- Closes the front end of a delivery robot's chassis; 50 a year.
- Datum: ground under the rear axle, x forward, y left, z up, in mm.
- Behind it, side covers end at x = 413. Their outside is y = ±210, z = 320.
- Two frame plates, y = ±170 to ±178, end at x = 492. Each has M4 threads in that end at z = 215 and 265.
- Bearing housings of radius 28.5 about x = 400, z = 150 pass out under both flanks.
- The cargo box's two feet, |y| = 50 to 178, swing down behind the nose. At full tilt their front edge runs through (x, z) = (408, 302), (426, 326) and (495, 357).
- A key switch with a 19 mm thread sits at y = 148, z = 286, and an M12 charge socket with an M16 mounting thread at y = -148, z = 286. Both face forward.
- Rain, splash, sun, and a hand's pull of 100 N.

Fifty covers a year can't carry an injection mould, so this one is vacuum formed from ASA, which stands sun and rain. The draw is 81 mm deep in a mouth of 420 x 168 mm, of which 30 mm are trimmed off below. It stretches the sheet to 2.35 times its area, so walls of 3 mm need a sheet of about 7 mm; one of 3 mm would leave 1.3 mm on average. A hollow tool holds the outside true, where it has to line up with the side covers.

The form is a shallow cap, open at back and bottom. Its walls lean 1.2 degrees so that it leaves the tool, and its outer corners have a 12 mm radius. It starts at x = 414, 1 mm from the side covers. Its front wall's inner face lies at x = 492, flat on the two plates, and four M4 screws clamp it there. The tool doesn't hold this inner face, and the front wall thins most. So each cover is measured at its four screw holes, and where the wall is under 3 mm, shim rings of 4 x 8 mm on the plates' ends make up the rest. Without them the cover would sit back and close the 1 mm seam.

The flanks end at z = 182 and pass 6 mm clear of the bearing housings. A notch in the top reaches x = 430 and y = ±183. It leaves 5 mm beside the swinging feet and about 7 mm ahead of them, which is a pinch point. From level to full tilt the gap ahead closes from 29 mm to 7 mm, and the tilt drive's peak of 140 N m, on a lever of 54 mm at most, presses there with 2.6 kN or more: enough to crush a finger. The feet also come down over the top ahead of the notch, and leave a finger less than 25 mm there as far as x = 472. So a pressure-sensitive strip, 3 mm thick, is bonded over the notch's front edge, along its whole length, and over the top from there to x = 475. It leaves the feet about 4 mm. Its lead goes in through a 5 mm hole under the strip, midway between the feet, where the strip keeps rain out. The designer of the robot's controls is asked for an input that stops the tilt within 0.05 s of a press and then reverses it, and that also stops it when the lead is broken. At the tilt's 19 degrees a second, the feet move less than 2 mm in that time. Until this input works, the strip guards nobody, and the tilt mustn't run within people's reach. Holes of 19.2 and 16.2 mm take switch and socket.

The model, in CadQuery:

```python
"""Nose cover."""

import math
import cadquery as cq

SIDES = 1, -1
PLATE_IN, PLATE_T = 170, 8
SKIN = 3
DRAFT = 1.2
SLOPE = math.tan(math.radians(DRAFT))
DECK = 316
CORNER_R = 12
DECK_END = 335
NOSE_SEAM = 413
NOSE_END = 495
FRONT_HALF, FRONT_DECK, LEDGE, NOSE_HEM, WELL_END = 210, 320, 183, 182, 430
KEY_SWITCH, CHARGE_SOCKET = (148, 286), (-148, 286)  # (y, z) on the front
STRIP_LEAD = (452, 0)  # under the pressure-sensitive strip, which covers the notch's front edge and the top to x = 475
ROOF = 515
HALF = 224

CLEARANCE = {4: 4.5}  # ISO 273 medium
NOSE_SCREWS = [(side * (PLATE_IN + PLATE_T / 2), z) for side in SIDES for z in (215, 265)]  # M4x12, (y, z) on the front


def nose_body(wall, past=0):
    """The nose cover's outside less a wall, running on past its open back and bottom."""
    grow = past * SLOPE - wall
    bottom, top = NOSE_HEM - 30, FRONT_DECK + grow
    return (
        cq.Workplane("YZ", origin=(NOSE_SEAM + 1 - past, 0, 0))
        .center(0, (bottom + top) / 2)
        .rect(2 * (FRONT_HALF + grow), top - bottom)
        .extrude(NOSE_END - NOSE_SEAM - 1 - wall + past, taper=DRAFT)
        .edges()
        .filter(lambda e: e.Center().x > NOSE_SEAM + 2 and e.Center().z > NOSE_HEM)
        .fillet(CORNER_R - wall)
    )


below_hem = (
    cq.Workplane("XY")
    .box(NOSE_END - DECK_END, 2 * HALF, NOSE_HEM, centered=(False, True, False))
    .translate((DECK_END, 0, 0))
)
well = (
    cq.Workplane("XY")
    .box(WELL_END - DECK_END, 2 * LEDGE, ROOF - (DECK - 10), centered=(False, True, False))
    .edges("|Z")
    .fillet(5)
    .translate((DECK_END, 0, DECK - 10))
)
front = cq.Workplane("YZ", origin=(NOSE_END, 0, 0))
deck = cq.Workplane("XY", origin=(0, 0, FRONT_DECK))

nose = (
    nose_body(0)
    .cut(nose_body(SKIN, 10))
    .cut(below_hem)
    .cut(well)
    .copyWorkplane(front)
    .pushPoints(NOSE_SCREWS)
    .hole(CLEARANCE[4], 12)
    .copyWorkplane(front)
    .pushPoints([KEY_SWITCH])
    .hole(19.2, SKIN + 1)
    .copyWorkplane(front)
    .pushPoints([CHARGE_SOCKET])
    .hole(16.2, SKIN + 1)  # M12 panel socket, IEC 61076-2-111
    .copyWorkplane(deck)
    .pushPoints([STRIP_LEAD])
    .hole(5, 2 * SKIN)
)

result = nose
```
